A starter's solenoid needs a housing that holds its parts together, closes the magnetic circuit round the coil and is shut for life at assembly.

Measured back from its front face: a brass guide tube, 23 mm across, must be centred there, with a 21.8 mm plunger moving inside it. The coil's bobbin is 40.4 mm across and 35.9 mm long, of which the front 2.5 mm is a neck only 27 mm across. Behind it, from 38 mm, comes an iron core disc, 42.9 mm across and 5 mm thick, which the magnet pulls forward with 230 N or more. Then follows a plastic cap with a flange of the same width, 5 mm deep, stepping down to 40 mm; an O-ring on it seals against the housing. A flat mounting flange is spot-welded to the front face.

It sits outside the engine in road spray, and the battery cable tugs at the cap. 200,000 a year.

The can must carry magnetic flux and then be rolled shut, so it is soft DC01 steel, drawn from a 2 mm blank.

It is 45 mm across, with a 23.1 mm hole in the front that centres the guide tube. The front corner has a 4 mm inside radius, which deep drawing wants.

At 38 mm the mouth is bored from 41 to 43 mm. The step this leaves holds the core disc against the magnet's pull, and the coil ahead of it isn't squeezed: the front wall and the bobbin take up 37.9 mm of the 38. The bored skirt is only 1 mm thick, so it rolls easily over the cap's flange. The lip ends 49 mm from the front and closes to 40.4 mm, just clear of the cap's body. One crimp thus holds core and cap without screws.

The can is zinc-plated after its flange is welded on.

CAD program (FreeCAD, mm):

```python
"""Solenoid can. The core rests on the step in its mouth; the thin skirt is rolled over the cap's flange."""

import math

import FreeCAD as App
import Part
from FreeCAD import Vector

SOLENOID_Z = -70
CAN_D, CAN_T, CAN_L, CAN_CORNER, SKIRT_T, CAN_FLANGE = 45, 2, 38, 4, 1, (22.5, 5.3, 2.5)  # flange: hole, ear radius, thickness
GUIDE = (22, 23, CAN_L - 0.3)
FIXED_CORE_T = 5
CAN_HOLE = GUIDE[1] + 0.1
SKIRT_R = CAN_D / 2 - SKIRT_T
CAN_Z = SOLENOID_Z - CAN_FLANGE[2]
FIXED_CORE_Z = CAN_Z - CAN_L
CAP_Z = FIXED_CORE_Z - FIXED_CORE_T
CAP_R = 20
CAP_FLANGE_H = 5
CRIMP_Z = CAP_Z - CAP_FLANGE_H

crimped = True

r, hole, end = CAN_D / 2, CAN_HOLE / 2, CRIMP_Z - CAN_Z
outer_corner = CAN_CORNER + CAN_T


def lines(*points):
    """Straight edges through (x, z) points."""
    return Part.makePolygon([Vector(x, 0, z) for x, z in points]).Edges


def quarter_arc(x, z, radius, middle):
    """Quarter circle about (x, z), with its middle at the given angle."""
    angles = [math.radians(middle + a) for a in (-45, 0, 45)]
    points = [Vector(x + radius * math.cos(a), 0, z + radius * math.sin(a)) for a in angles]
    return Part.Arc(*points).toShape()


# Half section: the closed end and its outer corner
profile = lines((hole, 0), (r - outer_corner, 0))
profile.append(quarter_arc(r - outer_corner, -outer_corner, outer_corner, 45))

# The skirt's lip
if crimped:
    profile += lines((r, -outer_corner), (r, end))
    profile.append(quarter_arc(r - SKIRT_T, end, SKIRT_T, -45))
    profile += lines(
        (r - SKIRT_T, end - SKIRT_T),
        (CAP_R + 0.2, end - SKIRT_T),
        (CAP_R + 0.2, end),
        (SKIRT_R, end),
        (SKIRT_R, -CAN_L),
    )
else:
    profile += lines((r, -outer_corner), (r, end - 2), (SKIRT_R, end - 2), (SKIRT_R, -CAN_L))

# The step in the mouth and the inside
profile += lines((SKIRT_R, -CAN_L), (r - CAN_T, -CAN_L), (r - CAN_T, -CAN_T - CAN_CORNER))
profile.append(quarter_arc(r - CAN_T - CAN_CORNER, -CAN_T - CAN_CORNER, CAN_CORNER, 45))
profile += lines((r - CAN_T - CAN_CORNER, -CAN_T), (hole, -CAN_T), (hole, 0))

result = Part.Face(Part.Wire(profile)).revolve(Vector(0, 0, 0), Vector(0, 0, 1), 360)
Part.show(result)
```
